- A drone's right outer wing has an upper skin of 0.5 mm ABS, too limp alone. This part stiffens it from inside.
- Datum: aircraft centreline and nose; distance outboard and y aft, in mm.
- Skin: leading edge at y = 386 and trailing edge at 751 where the part begins, 532 outboard; 614 and 813 at 1,171 outboard. It curves in front and is flat behind 72% of the chord.
- Ahead: a joining tape covers the first 3% of the chord.
- Behind: a hinge spar, front face at y = 668 inboard and 759 outboard. From 699 to 1,163 outboard the aileron's hinge strip, 0.12 mm thick, is glued between spar and skin, and on under the skin to 7 mm ahead of that face. It is in place before the skin, with this part on it, closes the wing.
- Ends: a plywood rib, outer face 530.5 out, and the wing tip's spigot from 1,172.
- Inside: a spar at 31% of the chord, a stringer at 47% and ribs are bonded against it.
- Load: about 200 Pa of lift, mostly suction on this face.
- 150 a year, in sun-warmed wings.

A skin bends less if it is thicker, and foam adds thickness for the least weight. I bond 2 mm of rigid closed-cell foam to the inside of the skin, so the wall grows from 0.5 to about 2.65 mm with its glue.

The blank is laser-cut from sheet and bent warm over a form. Foam forced cold into the curve behind the leading edge would pull at the thin skin and show outside.

The liner is 639 mm long in span. It begins at 5% of the chord, behind the joining tape, and ends 7.7 mm ahead of the hinge spar. That makes it about 256 mm wide inboard and 127 mm outboard. The plywood rib, the hinge spar and the tip's spigot can so reach the skin itself.

The gap at the rear is for the aileron's hinge strip, which is glued to the skin up to 7 mm ahead of the spar. A liner that ended only 0.7 mm from the spar would cover 6.3 mm of that skin. The bare skin between liner and spar is so narrow that it needs no foam.

The inner face is left plain, without grooves for spar, stringer and ribs. They bear on it directly, and the cut cells at its surface hold their glue.

The model, in FreeCAD:

```python
"""Right outer upper liner."""

import math
import FreeCAD as App
import Part
from FreeCAD import Vector

RIM = 0.7  # each skin stands square for this height at the parting: half the trailing edge's thickness
BOND = 0.15  # glue line between a skin and what it covers
SEAM = 0.4
PLY = 3
WING = dict(root=247, end=1186, lead=285, trail=724, lead_sweep=19.6, trail_sweep=5.5, foil=(0.15, 0.58), straight=0.72,
            skin=0.5,
            flap=78, taper=2.6, cuts=(567, 687, 1158), spigot=14)
BOOM_X = 515
PLY_RIBS = {"outer boom": BOOM_X + 14}  # x of their middles
LINER_T = 2
HINGE_LAP = 7  # the aileron's hinge strip is glued to the upper skin so far ahead of the hinge spar, and the liner there ends short of it
LINER_BAYS = {"outer": (PLY_RIBS["outer boom"] + PLY, WING["end"] - WING["spigot"] - 1)}  # from x, to x


def tan(degrees):
    return math.tan(math.radians(degrees))


def curve(points):
    spline = Part.BSplineCurve()
    spline.interpolate(Points=points, Parameters=[float(k) for k in range(len(points))])
    return spline.toShape()


def ring(top, bottom):
    """A closed section: two curves, joined by a line at each end."""
    return Part.Wire([curve(top), Part.makeLine(top[-1], bottom[-1]), curve(bottom[::-1]), Part.makeLine(bottom[0], top[0])])


def inset(points, depth):
    """Points of a plane half section, moved a depth inward."""
    normal = Vector(1, 0, 0)
    ways = [Vector(0, 0, 1), *(b - a for a, b in zip(points, points[2:])), Vector(0, 0, -1)]
    return [p + way.cross(normal).normalize() * depth for p, way in zip(points, ways)]


def foil(panel, share):
    """Height of a section's face at a share of its chord, in chords."""
    slope, bluntness = panel["foil"]
    return slope * (1 - share) * (1 - max(1 - share / panel["straight"], 0) ** 3) ** bluntness


def edges_at(panel, x):
    """y of a panel's leading and trailing edge."""
    return tuple(panel[edge] + (x - panel["root"]) * tan(panel[edge + "_sweep"]) for edge in ("lead", "trail"))


def foil_points(panel, x, lead, trail, depth):
    shares = [(k / 18) ** 2 for k in range(19)]
    points = [Vector(x, lead + s * (trail - lead), RIM + (trail - lead) * foil(panel, s)) for s in shares]
    return [*inset(points, depth)[:-1], points[-1] - Vector(0, 0, depth * math.hypot(1, panel["foil"][0]))]


def hinge_spar_y(panel, x):
    """y of the hinge spar's front face, less a glue line."""
    cut = panel["cuts"][0]
    angle = panel["trail_sweep"] + panel["taper"]
    turn = App.Rotation(Vector(0, 0, 1), angle)
    start = Vector(cut, edges_at(panel, cut)[1], 0) + turn.multVec(Vector(0, -panel["flap"] - PLY - 2 * BOND, 0))
    return start.y + (x - start.x) * tan(angle)


def liner_points(x, depth):
    """A liner's section from behind the nose tape to the trailing edge, a depth under its own outside."""
    return foil_points(WING, x, *edges_at(WING, x), WING["skin"] + BOND + depth)[4:]


def liner_edge(bay):
    """The ends of a liner's rear edge, seen from above."""
    return [Vector(x, hinge_spar_y(WING, x) - SEAM - HINGE_LAP, 0) for x in LINER_BAYS[bay]]


def liner(bay):
    # Rigid foam sheet, bent warm and bonded all over the skin's inside with polyurethane, under vacuum
    sheet = Part.makeLoft([ring(liner_points(x, 0), liner_points(x, LINER_T)) for x in LINER_BAYS[bay]], True, True)

    # Everything behind the rear edge goes
    inner, outer = liner_edge(bay)
    beyond = (outer - inner) * 0.1
    a, b = inner - beyond - Vector(0, 0, 50), outer + beyond - Vector(0, 0, 50)
    aft = Vector(0, 300, 0)
    rear = Part.Face(Part.makePolygon([a, b, b + aft, a + aft, a])).extrude(Vector(0, 0, 150))
    return sheet.cut(rear)


piece = liner("outer")

result = piece.mirror(Vector(0, 0, 0), Vector(1, 0, 0))
Part.show(result)
```
